This spindle carries and drives the face cutters of a gear cutting machine. z runs back from the face on which the cutter sits.

- **Cutter:** bore taper 1:24, 58.2 mm at z = 0, 36 mm deep. Four M12 screws on 100 mm reach 14 mm into the spindle. Two loose keys, 16 x 16 x 26 mm, sit half sunk at 65 mm radius, 45 degrees from the screws. An M6 x 16 screw holds each key and reaches 7 mm into the floor of its slot.
- **Lip seal:** for 120 mm, z = 27 to 39.
- **Taper roller bearings, back to back:** 30220 at z = 50 to 87, 30218 at z = 397.5 to 430. The spindle must allow preloading from the rear.
- **Drive gear:** bore 70 mm, z = 460 to 520, key 20 x 50 mm.
- **Limit:** an oil nozzle at z = 543.

The blades take 5 kN in any direction, 110 mm in front of the face. The drive gives 808 N m, at its peak 2400 N m, and up to 160 rpm. Cutters are changed about daily, among oil and chips. Quantity: 30 a year.

Everything but the cutter and its keys goes on from the rear, so the diameters only fall from the nose back: flange 160, seal 120, bearings 100 and 90, gear 70, last thread 60 mm. Between the bearings the shaft is 96 mm, so the front bearing meets its tight seat only at the end.

An M90 x 2 nut behind the rear bearing draws the front one against the 120 mm shoulder and sets the preload. An M60 x 2 nut holds the gear. The spindle ends at z = 540, 3 mm short of the nozzle.

The gear seat is the smallest section that carries torque. At the drive's peak it sees 16 x 2 400 000 / (π x 70³) = 36 N/mm² in shear, before the keyway's notch effect, so wear matters more than strength. Cutter changes rub the taper and face, and the seal runs on the shaft. I therefore choose 20MnCr5, turned, case-hardened and ground between centres. The threads stay soft so that they don't turn brittle.

The nose is 27 mm long and stays inside the cutter's bore.

The part in build123d (millimetres):

```python
"""Cutter spindle.

Here z = 0 lies at the blade tips and z points forward: the face on which the cutter sits is at z = -110, the rear end at z = -650.
"""

import math
from collections import namedtuple
from build123d import *

CUT = Mode.SUBTRACT
UP = (0, 0, 1)
RIGHT = (1, 0, 0)
Screws = namedtuple("Screws", "d length grip places")  # a place is the seat of a head, its z toward the head; the thread begins grip below it
Bearing = namedtuple("Bearing", "bore outside width")
Taper = namedtuple("Taper", "bore outside width cone cup")
Relief = namedtuple("Relief", "width depth ramp radius")


def facing(at, way, across=None):
    """A frame whose z looks along way; on an upright face its y points up."""
    across = across or (RIGHT if abs(way[2]) > 0.9 else (-way[1], way[0], 0))
    return Plane(at, across, way).location


def circle_of(diameter, count, z, start=0, turn=Rot(), about=(0, 0)):
    return [Pos(*about, z) * Rot(0, 0, start + 360 * k / count) * Pos(diameter / 2, 0) * turn for k in range(count)]


def both(half, about=0):
    return about - half, about + half


def repeated(frames, screws):
    return screws._replace(places=[frame * place for frame in frames for place in screws.places])


SEAT = 0.02  # shafts in bearings, m5
PITCH = {4: 0.7, 5: 0.8, 6: 1, 8: 1.25, 10: 1.5, 12: 1.75, 16: 2, 20: 2.5, 24: 3}
KEY = {40: (12, 8, 5, 3.3), 42: (12, 8, 5, 3.3), 70: (20, 12, 7.5, 4.9), 110: (28, 16, 10, 6.4)}  # DIN 6885: width, height, depth in shaft, in hub
KEY_CORNER = 0.6
UNDERCUT = Relief(2.5, 0.3, 15, 0.6)  # DIN 509 E
THREAD_RELIEF = {1.5: Relief(3.8, 1.15, 30, 0.8), 2: Relief(5, 1.5, 30, 1)}  # DIN 76 B, by pitch
CENTRE_HOLE = 6
ECCENTRIC_END = -540
NOSE_FACE = -160
B30220 = Taper(100, 180, 37, 34, 29)
B30218 = Taper(90, 160, 32.5, 30, 26)
CUTTER_SEAL = Bearing(120, 150, 12)
CUTTER_FLANGE_D, CUTTER_FLANGE = 160, (-135, -110)
CUTTER_NOSE_D, CUTTER_NOSE_LENGTH, CUTTER_NOSE_TAPER = 58.2, 24, 1 / 24  # face cutter nose, 1:24
CUTTER_BODY = (CUTTER_FLANGE[1], -40)
CUTTER_WEB = 36
CUTTER_SCREWS = Screws(12, 50, CUTTER_WEB, circle_of(100, 4, CUTTER_BODY[0] + CUTTER_WEB, 45))
DRIVE_KEY = 16
DRIVE_KEY_R = (52, 78)
DRIVE_KEYS = circle_of(sum(DRIVE_KEY_R), 2, CUTTER_FLANGE[1])
DRIVE_KEY_SCREW = Screws(6, 16, DRIVE_KEY / 2 + 1, [Pos(0, 0, 1)])
DRIVE_KEY_SCREWS = repeated(DRIVE_KEYS, DRIVE_KEY_SCREW)
BULL_Z = (-630, -570)
BULL_BORE = 70
BULL_THREAD = 60
BULL_NUT_THREAD, PRELOAD_THREAD = (BULL_Z[0] - 20, BULL_Z[0] + 2), (BULL_Z[1], ECCENTRIC_END + 5)
GEAR_KEY = 50


def outline(points, radii=()):
    """A face from its corners; radii are (corner, radius)."""
    area = sum(a[0] * b[1] - a[1] * b[0] for a, b in zip(points, [*points[1:], points[0]]))
    face = Face(Wire.make_polygon([Vector(*p) for p in (points if area > 0 else points[::-1])]))
    for corner, radius in radii:
        face = face.fillet_2d(radius, [face.vertices().sort_by_distance((*corner, 0))[0]])
    return face


def rounded(*points):
    """A face from corners (x, y) or (x, y, radius)."""
    return outline([p[:2] for p in points], [(p[:2], p[2]) for p in points if len(p) > 2])


def prism(sketch, z, mode=Mode.ADD, on=Plane.XY):
    """Extrudes a sketch between two heights over a plane."""
    extrude(on.offset(min(z)) * sketch, abs(z[1] - z[0]), dir=on.z_dir, mode=mode)


def revolved(points):
    return Solid.revolve(Plane.XZ * outline([(d / 2, z) for d, z in points]), 360, Axis.Z)


def spun(points, mode=Mode.ADD, at=(Pos(),)):
    """Revolves a section of (diameter, z) about z."""
    solid = revolved(points)
    add([place * solid for place in at], mode=mode)


def stepped(start, *steps, lead=1, centred=True):
    """A shaft from z = start with chamfered edges and centre holes; each step is (diameter, z at which it ends), and the relief at its shoulder if it has one."""
    sizes, points, z = [0, *[step[0] for step in steps], 0], [], start
    for k, (d, end, *relief) in enumerate(steps):
        for at, neighbour, into in ((z, sizes[k], 1), (end, sizes[k + 2], -1)):
            corner, edge = [(d / 2, at)], min(lead, (d - neighbour) / 4)
            if relief and neighbour > d:
                width, depth, ramp, radius = relief[0]
                corner = [(d / 2 - depth, at, radius), (d / 2 - depth, at + into * (width - depth / math.tan(math.radians(ramp)))), (d / 2, at + into * width)]
            elif edge >= 0.5:
                corner = [(d / 2 - edge, at), (d / 2, at + into * edge)]
            points += corner[::into]
        z = end
    mouth, tip = CENTRE_HOLE / 2, CENTRE_HOLE / 2 * math.sqrt(3)
    axis = [(mouth, z), (0, z - tip), (0, start + tip), (mouth, start)] if centred else [(0, z), (0, start)]
    revolve(Plane.XZ * rounded(*points, *axis), Axis.Z)


def core_of(d, pitch):
    """The stock drill for a thread's core hole."""
    return round(d - pitch, 1) if d - pitch <= 13 else round(2 * (d - pitch)) / 2


def tap(*sets):
    """Tapped holes two pitches past the tips, their core holes three pitches further."""
    holes = []
    for d, length, grip, places in sets:
        core, deep, deeper = core_of(d, PITCH[d]), -length - 2 * PITCH[d], -length - 5 * PITCH[d]
        hole = revolved([(0, deeper), (core, deeper), (core, deep), (d, deep), (d, -grip), (0, -grip)])
        holes += [place * hole for place in places]
    add(holes, mode=CUT)


def slot_between(x, y):
    """A round-ended slot that fills those limits."""
    along, across = x[1] - x[0], y[1] - y[0]
    with BuildSketch(mode=Mode.PRIVATE) as sketch:
        SlotOverall(max(along, across), min(along, across), 90 * (across > along))
    return Pos(sum(x) / 2, sum(y) / 2) * sketch.sketch


def keyseat(d, z, length):
    with BuildPart(mode=Mode.PRIVATE) as seat:
        with BuildSketch():
            SlotOverall(length, KEY[d][0])
        extrude(amount=KEY[d][1])
        fillet(seat.edges().group_by(Axis.Z)[0], KEY_CORNER)
    add(key_at(d, z) * seat.part, mode=CUT)


def key_at(d, z):
    return facing((d / 2 - KEY[d][2], 0, z), RIGHT, UP)


def cutter_nose(length, inside=0):
    return [(inside, CUTTER_FLANGE[1]), (CUTTER_NOSE_D, CUTTER_FLANGE[1]), (CUTTER_NOSE_D - length * CUTTER_NOSE_TAPER, CUTTER_FLANGE[1] + length), (inside, CUTTER_FLANGE[1] + length)]


def drive_key_slots(width):
    """The limits in x and y of the slots for the two drive keys, round beyond the keys' ends."""
    return [(both((DRIVE_KEY_R[1] - DRIVE_KEY_R[0] + width) / 2 + 2, key.position.X), both(width / 2)) for key in DRIVE_KEYS]


with BuildPart() as spindle:
    stepped(BULL_NUT_THREAD[0], (BULL_THREAD, BULL_NUT_THREAD[1], THREAD_RELIEF[2]), (BULL_BORE, BULL_Z[1], UNDERCUT), (B30218.bore, PRELOAD_THREAD[1], THREAD_RELIEF[2]),
            (B30218.bore + SEAT, ECCENTRIC_END + B30218.width + 8, UNDERCUT), (B30220.bore - 4, NOSE_FACE - B30220.width), (B30220.bore + SEAT, NOSE_FACE, UNDERCUT),
            (CUTTER_SEAL.bore, CUTTER_FLANGE[0], UNDERCUT), (CUTTER_FLANGE_D, CUTTER_FLANGE[1]), (CUTTER_NOSE_D - 3, CUTTER_FLANGE[1] + CUTTER_NOSE_LENGTH + 3), lead=1.5)
    spun(cutter_nose(CUTTER_NOSE_LENGTH, 2 * CENTRE_HOLE))
    keyseat(BULL_BORE, sum(BULL_Z) / 2, GEAR_KEY)
    for x, y in drive_key_slots(DRIVE_KEY):
        prism(slot_between(x, y), (CUTTER_FLANGE[1] - DRIVE_KEY / 2, CUTTER_FLANGE[1]), CUT)
    tap(CUTTER_SCREWS, DRIVE_KEY_SCREWS)

result = spindle.part
```
